- Closes the lower end of a cabinet leg and carries the levelling foot of a 400 kg gauging machine.
- Leg: square steel tube, 50 x 50 x 3, outer corners of 3 mm radius.
- Levelling foot: M16 stud on the leg's axis. It is screwed in from below, stands up to 30 mm into the tube, and is locked by an M16 nut (24 across flats) against the underside.
- Worst load: the machine rocks on two diagonal feet, so 200 kg or about 1960 N on one stud.
- Dry workshop floor; the frame is powder coated after welding.
- 120 a year.

The stud has to be held in line with the leg, and the tube's 3 mm wall offers no thread. A plate across its end does both jobs. I make it 50 x 50 with 3 mm corner radii, so that it follows the tube's outline and the weld runs round evenly.

It is S235, which welds to the leg without trouble, laser-cut from 16 mm plate, then drilled, tapped and tumbled. At 16 mm the thread is longer than a standard M16 nut is high (14.8), which is ample for 1960 N. Bending hardly matters: 1960 N in the middle of the 44 mm opening gives 1960 x 44/4 = 21 600 N mm. On the section beside the hole, 34 x 16²/6 = 1450 mm³, that is 15 MPa. The hole goes right through, because the stud rises into the tube.

The model, in CadQuery:

```python
"""Foot plate."""

import cadquery as cq

TUBE = 50
TUBE_R = 3
FOOT_PLATE_T = 16
THREAD_D = 16

# The thread is cut at its major diameter.
result = (
    cq.Workplane("XY")
    .rect(TUBE, TUBE)
    .extrude(-FOOT_PLATE_T)
    .edges("|Z")
    .fillet(TUBE_R)
    .cut(cq.Workplane("XY").circle(THREAD_D / 2).extrude(-FOOT_PLATE_T))
)
```
